The neck carries welding current, wire and shielding gas from a robot's torch cable to the contact tip. Lengths count from its rear end. The cable's end screws in there with an M12 thread 12 mm long, and passes on gas round a 4 mm steel wire liner. The contact tip seats 120 mm ahead, with an M8 stud 10 mm long. An insulating sleeve of 17 mm bore grips the neck from 3 to 88 mm. In front of the sleeve a gas nozzle surrounds the neck, with at least 20 mm of bore. Gas has to leave between the sleeve's end and the tip's stud. The current is 250 A, close to the arc. 300 necks a year.

The neck is a conductor with many turned steps, so free-cutting brass C360 suits it better than copper, which conducts better but cuts badly.

It is pressed into the sleeve from behind: the shank is 17.08 mm, and a 20 mm collar, 3 mm long, stops against the sleeve's end. In front it narrows to 12 mm, which leaves room for gas inside the nozzle.

Two drills make the whole passage. One of 10.3 mm goes 79 mm in from the rear and is also the core of the M12 thread. One of 6.8 mm meets it from the front and is the core of the M8 thread. Round the 4 mm liner this still leaves 24 mm² for gas.

A 3 mm cross hole at 99 mm lets the gas out on both sides, behind the tip's stud. The metal left there is about 61 mm², so 250 A makes 4.1 A/mm².

The model, in build123d:

```python
"""Torch neck. Z runs forward along its axis, and its rear end lies at z = 205."""

import math
from typing import NamedTuple
from build123d import *

PITCH = {3: 0.5, 4: 0.7, 5: 0.8, 6: 1, 8: 1.25, 10: 1.5, 12: 1.75, 16: 2}  # ISO 261
DRILL_POINT = 0.18  # height of a 140 degree point, per diameter


class Holes(NamedTuple):
    """Equal holes in a face. counter: diameter and depth of a counterbore; sink: diameter of a countersink."""
    plane: Plane
    spots: list
    d: float
    depth: float
    tap: bool = False
    through: bool = False
    counter: tuple = ()
    sink: float = 0
    ream: bool = False
    above: float = 0

    @property
    def core(self):
        return round(self.d - PITCH[self.d] + 0.001, 1) if self.tap else self.d - 0.2 * self.ream

    @property
    def drilled(self):
        return self.depth + (3 * PITCH[self.d] if self.tap else 1.5 * self.ream)


def level(z, x=0, y=0):
    return Plane((x, y, z), (1, 0, 0), (0, 0, 1))


def ahead(x, y=0, z=0):
    return Plane((x, y, z), (0, 1, 0), (1, 0, 0))


def flip(plane, at=0):
    """The plane that looks the other way, at a height over this one."""
    return Plane(plane.origin + plane.z_dir * at, plane.x_dir, -plane.z_dir)


NECK_FROM = 205
SLEEVE_FROM = 208
SLEEVE_TO = 293
SLEEVE_BORE = 17
JACKET_BORE = 20
NECK_PRESS = 0.08
TIP_THREAD = 8
TIP_STUD = 10
NIPPLE_THREAD = 12
NECK_TO = 325
NECK_VENTS = Holes(ahead(6, 0, 304), [(0, 0)], 3, 12, through=True)


def stepped(outside, inside=(), edge=0.4):
    """Section of a turned piece from steps (diameter, from, to), outside and inside, with every outer corner chamfered."""
    points = [(d / 2, z) for d, *ends in outside for z in ends]
    points += [(d / 2, z) for d, *ends in inside[::-1] for z in ends[::-1]] or [(0, outside[-1][2]), (0, outside[0][1])]
    section = []
    for a, b, c in zip(points[-1:] + points[:-1], points, points[1:] + points[:1]):
        back, on = (Vector(*a) - Vector(*b)).normalized(), (Vector(*c) - Vector(*b)).normalized()
        section += [(b[0] + w.X * edge, b[1] + w.Y * edge) for w in (back, on)] if b[0] and on.cross(back).Z > 0.5 else [b]
    return section


NECK_SECTION = stepped([(JACKET_BORE, NECK_FROM, SLEEVE_FROM), (SLEEVE_BORE + NECK_PRESS, SLEEVE_FROM, SLEEVE_TO), (12, SLEEVE_TO, NECK_TO)])
NECK_BORES = (Holes(flip(level(NECK_FROM)), [(0, 0)], NIPPLE_THREAD, 15, tap=True), Holes(flip(level(NECK_FROM)), [(0, 0)], 10.3, 79),
    Holes(level(NECK_TO), [(0, 0)], 6.8, 41, through=True), Holes(level(NECK_TO), [(0, 0)], TIP_THREAD, TIP_STUD + 2, tap=True))


def corners(points):
    """Start, middle and end of each corner of a closed outline (u, v) or (u, v, radius); a sharp corner is one point."""
    out = []
    for before, corner, after in zip(points[-1:] + points[:-1], points, points[1:] + points[:1]):
        here = Vector(*corner[:2])
        if len(corner) < 3 or not corner[2]:
            out.append([here])
            continue
        back, on = (Vector(*before[:2]) - here).normalized(), (Vector(*after[:2]) - here).normalized()
        half = math.acos(back.dot(on)) / 2
        leg, rise = corner[2] / math.tan(half), corner[2] / math.sin(half) - corner[2]
        out.append([here + back * leg, here + (back + on).normalized() * rise, here + on * leg])
    return out


def outline(points, plane=Plane.XY):
    """A sketch of lines and corner radii on a plane."""
    rim, edges = corners(list(points)), []
    for corner, after in zip(rim, rim[1:] + rim[:1]):
        if len(corner) == 3:
            edges.append(Edge.make_three_point_arc(*corner))
        if (after[0] - corner[-1]).length > 1e-6:
            edges.append(Edge.make_line(corner[-1], after[0]))
    return plane * Face(Wire(edges))


def slab(points, plane, height, draft=0, edge=0):
    """An outline drawn out along its plane's normal (against it, if negative), with draft and a radius round the far face."""
    face, way = outline(points, plane), plane.z_dir * math.copysign(1, height)
    if face.normal_at().dot(way) < 0:
        face = outline(points[::-1], plane)
    with BuildPart(mode=Mode.PRIVATE) as piece:
        extrude(face, abs(height), dir=way)
        if draft:
            sides = [f for f in piece.faces() if abs(f.normal_at().dot(way)) < 0.5]
            add(piece.solid().draft(sides, Plane(plane.origin, z_dir=way), draft), mode=Mode.REPLACE)
        if edge:
            fillet(piece.faces().sort_by(Axis((0, 0, 0), way))[-1].edges(), edge)
    return piece.solid()


def turned(profile, plane=Plane.XY):
    """A profile (radius, height) revolved about a plane's normal."""
    return plane * Solid.revolve(outline(profile, Plane.XZ), 360, Axis.Z)


def cut(*solids):
    add(list(solids), mode=Mode.SUBTRACT)


def drill(*patterns):
    """Cuts patterns of holes. A tapped hole is drawn at its major diameter, over the core hole and the drill's point."""
    for holes in patterns:
        r, profile = holes.d / 2, [(0, holes.above)]
        if holes.counter:
            profile += [(holes.counter[0] / 2, holes.above), (holes.counter[0] / 2, -holes.counter[1]), (r, -holes.counter[1])]
        elif holes.sink:
            profile += [(holes.sink / 2, holes.above), (holes.sink / 2, 0), (r, r - holes.sink / 2)]
        else:
            profile.append((r, holes.above))
        if holes.through:
            profile += [(r, -holes.depth - 0.5), (0, -holes.depth - 0.5)]
        else:
            profile += [(r, -holes.depth), (holes.core / 2, -holes.depth)] * (holes.core < holes.d)
            profile += [(holes.core / 2, -holes.drilled), (0, -holes.drilled - holes.core * DRILL_POINT)]
        cut(*(turned(profile, holes.plane * Pos(*spot)) for spot in holes.spots))


def mill_out(*pockets):
    cut(*(slab(p.points, p.plane.offset(-p.depth), p.depth + p.above) for p in pockets))


def make_round(section, *patterns, pockets=()):
    with BuildPart() as piece:
        revolve(outline(section, Plane.XZ), Axis.Z)
        drill(*patterns)
        for pocket in pockets:
            mill_out(pocket)
    return piece.part


result = make_round(NECK_SECTION, *NECK_BORES, NECK_VENTS)
```
